A grooming table stands on two cross legs, and this member joins them. It also carries the lifting column and the foot pedal. Measure lengths from its column end.

- The legs' mounting plates lie against its two ends, 260 mm apart. Each plate is 124 mm wide and covers the end fully up to 40 mm high.
- A 50 mm square column stands on top, from 0 to 50 mm.
- A sloping brace, 40 mm wide, lands on top at 237 mm with a footprint 35 mm long.
- The pedal's bracket, 30 mm long and 41 mm wide, sits on top at 113 mm.
- Top face 80 mm above the floor; keep at least 30 mm free below.
- Loads: up to 600 N upward from the feet of either leg, 64 mm beyond the end; 500 N downward from a heel on the pedal.
- Wet floors, shampoo, disinfectant.
- 2,000 a year.

Everything lands on flat faces, so a box tube suits: mild steel, 50 wide, 40 high, 2 mm wall, sawn square at 260 mm, welded and powder coated.

The 50 mm width matches the column, so their side walls line up. It leaves 5 mm each side of the brace for a weld. The 40 mm height fills the end plates and leaves 40 mm above the floor.

The feet's 600 N acts 89 mm from the column's centre: 53 N m on a section modulus of about 4,190 mm³ is 13 MPa. A heel on the pedal adds about as little. Stiffness and weldable walls therefore set the section, not strength.

With both ends closed by the plates the hollow would be sealed, and hot gas would blow through the last weld. A 4 mm vent in the underside, at mid length, lets it out and stays out of sight.

The part in CadQuery (millimetres):

```python
"""Spine."""

import cadquery as cq

SPINE = (50, 40, 2)
VENT_D, ONE_WALL = 4, 5  # ONE_WALL: depth of a hole that passes the near wall only
SPINE_L = 260

w, h, wall = SPINE

bore = (
    cq.Workplane("YZ")
    .rect(w - 2 * wall, h - 2 * wall)
    .extrude(SPINE_L)
    .edges("|X")
    .fillet(wall)
)
tube = (
    cq.Workplane("YZ")
    .rect(w, h)
    .extrude(SPINE_L)
    .edges("|X")
    .fillet(2 * wall)
    .cut(bore)
)

# weld vent
vent = (
    cq.Workplane("XY", origin=(SPINE_L / 2, 0, -h / 2))
    .circle(VENT_D / 2)
    .extrude(ONE_WALL)
)

result = tube.cut(vent)
```
